Each handle of a pair of hedge shears needs a light, stiff member from the steel tang to the hand. Measure everything from its mouth.

- A tang of 17 × 3.5 mm reaches 114 mm in. A moulded liner, made to suit the bore, supports the member between 9 and 99 mm and needs about 3 mm beside each edge of the tang.
- A spring pin, 5 × 18 mm with 1 mm end chamfers, crosses the tang's flat faces at 103.5 mm. It must not stand proud.
- A soft grip starts at 91 mm and is 130 mm deep. It is moulded to suit the outline and has two catches, 7.6 mm across, 15 mm from the far end on opposite broad sides.
- The hand acts at 162 mm: 200 N in the tang's plane, 100 N square to that plane, or a 200 N pull along the handle.
- The handle must not turn in the hand.
- Bare to rain and sap.
- 100,000 a year.

One constant section does the whole job, so the tube is sawn from a 6063-T6 extrusion, drilled and anodised. It weighs about 80 g at 221 mm, the length that fills the grip.

An oval of 28 × 20 mm shows the hand which way the blades lie and cannot turn in it. The wall is 1.8 mm, and thinner under the outer flutes. At the end of the liner's support, 200 N × 63 mm gives under 20 MPa. The weak way, 100 N × 58.5 mm gives about 15 MPa beside the pin's holes and, at three times that, 45 MPa at their edges; 6063-T6 yields at 170 MPa.

The pin sets the inside shape. Three flutes, 0.7 mm deep, run along each broad side, and the pin's ends stay 0.3 mm below the floors of the middle ones. With a plain bore, the pin's full diameter would stop short of the wall. So the wall under those two flutes is 3.2 mm thick, and the pin bears on 1.9 mm at each end: 11 MPa under the 200 N pull.

Holes of 5 mm for the pin and 8 mm for the grip's catches go through both broad sides.

The part in OpenSCAD (millimetres):

```openscad
// Tube.

$fn = 96;

TUBE_W = 28;
TUBE_H = 20;
TUBE_L = 221;
TUBE_WALL = 1.8;
PIN_WALL = 3.2;  // the wall is thicker under the middle flutes, where the pin bears
// three flutes in each broad side
FLUTE_PITCH = 8;
FLUTE_R = 2.5;
FLUTE_DEPTH = 0.7;
FLUTE_BLEND = 1;
BORE_W = TUBE_W - 2 * TUBE_WALL;
BORE_H = TUBE_H - 2 * TUBE_WALL;
SLEEVE_PITCH = 18;
SLEEVE_BAYS = 6;
PIN_D = 5;
PIN_AT = (SLEEVE_BAYS - 0.25) * SLEEVE_PITCH;  // from the tube's mouth, between two ribs of the liner (the sleeve) and under the grip
CATCH_HOLE = 8;
CATCH_AT = 15;
TUBE_HOLES = [[PIN_AT, PIN_D], [TUBE_L - CATCH_AT, CATCH_HOLE]];

// The place that lies so far outside an oval, above (up = 1) or below x.
function off_oval(x, up, out, w = TUBE_W, h = TUBE_H) =
    let (
        a = w / 2,
        b = h / 2,
        on = [x, up * b * sqrt(1 - pow(x / a, 2))],
        normal = [on.x / pow(a, 2), on.y / pow(b, 2)]
    )
    on + normal / norm(normal) * out;

// The centres of the flutes.
function flutes(out = FLUTE_R - FLUTE_DEPTH, xs = [-FLUTE_PITCH, 0, FLUTE_PITCH]) =
    [for (x = xs, up = [1, -1]) off_oval(x, up, out)];

// An oval with round grooves, whose edges are rounded.
module fluted(w, h, centres, radius) {
    offset(r = FLUTE_BLEND)
        offset(delta = -FLUTE_BLEND)
            difference() {
                scale([w, h])
                    circle(d = 1, $fn = 192);
                for (centre = centres)
                    translate(centre)
                        circle(r = radius);
            }
}

module outside() {
    fluted(TUBE_W, TUBE_H, flutes(), FLUTE_R);
}

module bore() {
    fluted(BORE_W, BORE_H, flutes(xs = [0]), FLUTE_R + PIN_WALL);
}

module tube() {
    difference() {
        linear_extrude(height = TUBE_L, convexity = 6)
            difference() {
                outside();
                bore();
            }
        for (hole = TUBE_HOLES)
            translate([0, 0, hole[0]])
                rotate([90, 0, 0])
                    cylinder(d = hole[1], h = 2 * TUBE_H, center = true);
    }
}

tube();
```
